A knife switch has to stay put at off and at 45° to either side. A cam on its shaft does this, and also ends the throw.

- Shaft: four lobes at 90°, 34 mm across, 12 mm wide at their tops, one 1.5 mm lower.
- Followers: two, opposed, above and below at off. Their noses have a 4 mm radius. Each is pressed inward with 122 N when the nose's centre is 25.7 mm from the axis, and 25 N more for each millimetre outward.
- Holding torque: at least 5 Nm in each position.
- The switch's contacts first touch 24° from off. A shaft released before that must return to off.
- Stops: housing shoulders front and back, between 28.4 and 35.4 mm from the axis. Each face is parallel to a line from the axis at 45° to the horizontal, and 3 mm beyond it. They must take 45 Nm from the lever.
- Space: 10.4 mm along the shaft; 28.4 mm radius away from the shoulders.
- Greased, indoors; 20,000 a year.

Everything this cam does can be drawn in one outline, 10 mm thick, so it is pressed from steel powder with its lobed bore, then sintered and hardened against the followers' wear.

Six notches serve the two followers, three each. The off notch has 40° flanks: 2 x 122 N x tan 40° x 25.7 mm gives 5.3 Nm. The notches for the two on positions have their roots at about 22.4 mm and hold with about 5.7 Nm. The crests between stand about 29° from off, past the point where the contacts touch, so the followers drive a released shaft back.

Two lugs, 6 mm wide and reaching 35 mm, meet the shoulders. They share the load, about 700 N each at 32 mm. Bending at the lug's root, 6 mm further in, is 700 x 6 / 60 mm³ = 70 MPa.

The bore has 0.15 mm of play on the lobes and repeats the lower one, so the cam cannot go on a quarter turn out. Under the off notch 4 mm of steel remains.

The part in build123d (millimetres):

```python
"""Detent cam. At off: three notches above and three below for the opposed followers, and a stop lug to each side."""

from math import cos, radians, sin, tan
from build123d import *

THROW = 45
LOBE_TOP, LOBE_W, LOBE_FLANK = 17, 12, 15
LOBE_R, VALLEY_R = 3, 5.2  # roundings of the lobes' corners and of the valleys between them
KEY_DROP = 1.5  # one lobe is lower, so that the handle goes on one way only
CAM_R, CAM_T, CAM_PLAY, ON_ROOT = 28, 10, 0.15, 22
OFF_ROOT, OFF_FLANK, OFF_FLANK_L = 20.5, 40, 5.5  # the middle notch is deeper and steeper
CREST = 30  # degrees from off. The blades first touch at 24; short of the crest the cam drives them back to off
STOP_R, STOP_W = 35, 6  # the cam's two lugs
CAM_TRACK = [(2 * THROW - CREST, CAM_R, 2), (THROW, ON_ROOT, 2), (CREST, CAM_R, 2), (20, 26.3, 15)]  # degrees from off, radius, rounding


def polar(r, angle):
    return r * cos(radians(angle)), r * sin(radians(angle))


def both_sides(half):
    """Completes an outline that is symmetric about x = 0."""
    return half + [(-x, y, r) for x, y, r in reversed(half) if x]


def rounded(corners):
    """A sketch from corners (x, y, radius)."""
    with BuildSketch() as sketch:
        Polygon(*[c[:2] for c in corners], align=None)
        for x, y, r in corners:
            if r:
                fillet(sketch.vertices().sort_by_distance((x, y, 0))[0], r)
    return sketch.sketch


def all_round(corners, count):
    """An outline from one tooth's corners (point, radius), repeated round the origin."""
    return [(*tuple(p.rotate(Axis.Z, k * 360 / count))[:2], r) for k in range(count) for p, r in corners]


def clover(grow=0.0):
    """The shaft's four-lobed section, grown all round by the play for the cam's bore."""
    corner = Vector(LOBE_TOP + grow, LOBE_W / 2 + grow * tan(radians(45 - LOBE_FLANK / 2)))
    valley = Vector(polar(corner.dot(Vector(polar(1, 90 - LOBE_FLANK))) / cos(radians(45 - LOBE_FLANK)), 45))
    lobe_r = max(LOBE_R + grow, 1)
    lobes = all_round([(Vector(corner.X, -corner.Y), lobe_r), (corner, lobe_r), (valley, VALLEY_R - grow)], 4)
    key = [(corner.X - KEY_DROP, s * (corner.Y + KEY_DROP * tan(radians(LOBE_FLANK))), lobe_r) for s in (-1, 1)]
    return rounded(key + lobes[2:])


lip, rise = polar(OFF_FLANK_L, OFF_FLANK)
quarter = [(STOP_R, STOP_W / 2, 1.5), (CAM_R - 2, STOP_W / 2, 1.5), *((*polar(r, 90 - angle), rounding) for angle, r, rounding in CAM_TRACK),
           (lip, OFF_ROOT + rise, 2), (0, OFF_ROOT, 2)]
with BuildPart() as cam:
    with BuildSketch():
        add(rounded(both_sides([(x, -y, r) for x, y, r in reversed(quarter)] + quarter)))
        add(clover(CAM_PLAY), mode=Mode.SUBTRACT)
    extrude(amount=CAM_T / 2, both=True)

result = cam.part
```
